When someone takes the grille off our air shower to wash the prefilter, the blower's inlet lies open in front of him. We need a guard over it that keeps fingers off the turning parts and costs little air.

It sits on the flat flange of the inlet ring, which is 196 mm across and has four M4 screws on a 180 mm circle, at 45 degrees to the upright. The ring's throat is 146 mm wide with a rounded mouth. The nearest turning surface that a finger could reach, the end of the motor's rotor, lies 14.8 mm behind the flange's face.

ISO 13857 asks for at least 10 mm behind slots more than 4 and up to 6 mm wide. The blower draws 0.098 m³/s of coarsely filtered room air, upstream of the H14 filter, at 5 to 40 °C. Make it for 1000 blowers a year.

The slot's width follows from the distance. The rotor is 14.8 + 2 = 16.8 mm behind the guard's front, and slots up to 6 mm need 10. So the slots are 5.5 mm wide.

They are eight concentric rings at a pitch of 8 mm, which leaves bars of 2.5 mm. Eight spokes 3 mm wide tie the bars to a 30 mm hub and to the rim. The outermost slot reaches radius 76.5, past the throat's 73, so the rim doesn't narrow the inlet. About 11,600 mm² stay open, and the air passes at 0.098 / 0.0116 = 8.4 m/s.

A flat disc with this many cuts suits the laser and needs no tooling. It is 2 mm DC01, zinc-plated, which is good enough upstream of the H14 filter. Its 196 mm outline matches the inlet ring, and four 4.5 mm holes take the ring's own screws.

The part in build123d (millimetres):

```python
"""Inlet guard. Keeps fingers, and the loose lead of the sensor in the grille, out of the wheel while the grille is off."""

import math
from build123d import *

CLEAR = {3: 3.4, 4: 4.5, 5: 5.5, 6: 6.6}  # clearance holes by thread
INLET_D = 196
INLET_PCD = 180
GUARD_HUB_R, GUARD_SLOTS, GUARD_SLOT, GUARD_PITCH = 15, 8, 5.5, 8  # ISO 13857 asks 10 behind a slot up to 6, and the rotor's end is 15 off
GUARD_T, GUARD_SPOKES, GUARD_SPOKE = 2, 8, 3


def bolt_circle(d, count, start=0):
    turns = [math.radians(start + 360 * k / count) for k in range(count)]
    return [(d / 2 * math.cos(a), d / 2 * math.sin(a)) for a in turns]


INLET_BOLTS = bolt_circle(INLET_PCD, 4, 45)

with BuildPart() as guard:
    with BuildSketch():
        Circle(INLET_D / 2)
        for k in reversed(range(GUARD_SLOTS)):
            Circle(GUARD_HUB_R + k * GUARD_PITCH + GUARD_SLOT, mode=Mode.SUBTRACT)
            Circle(GUARD_HUB_R + k * GUARD_PITCH)
        with PolarLocations(INLET_PCD / 4, GUARD_SPOKES):
            Rectangle(INLET_PCD / 2, GUARD_SPOKE)
    extrude(amount=GUARD_T)
    with Locations(*INLET_BOLTS):
        Hole(CLEAR[4] / 2)

result = guard.part
```
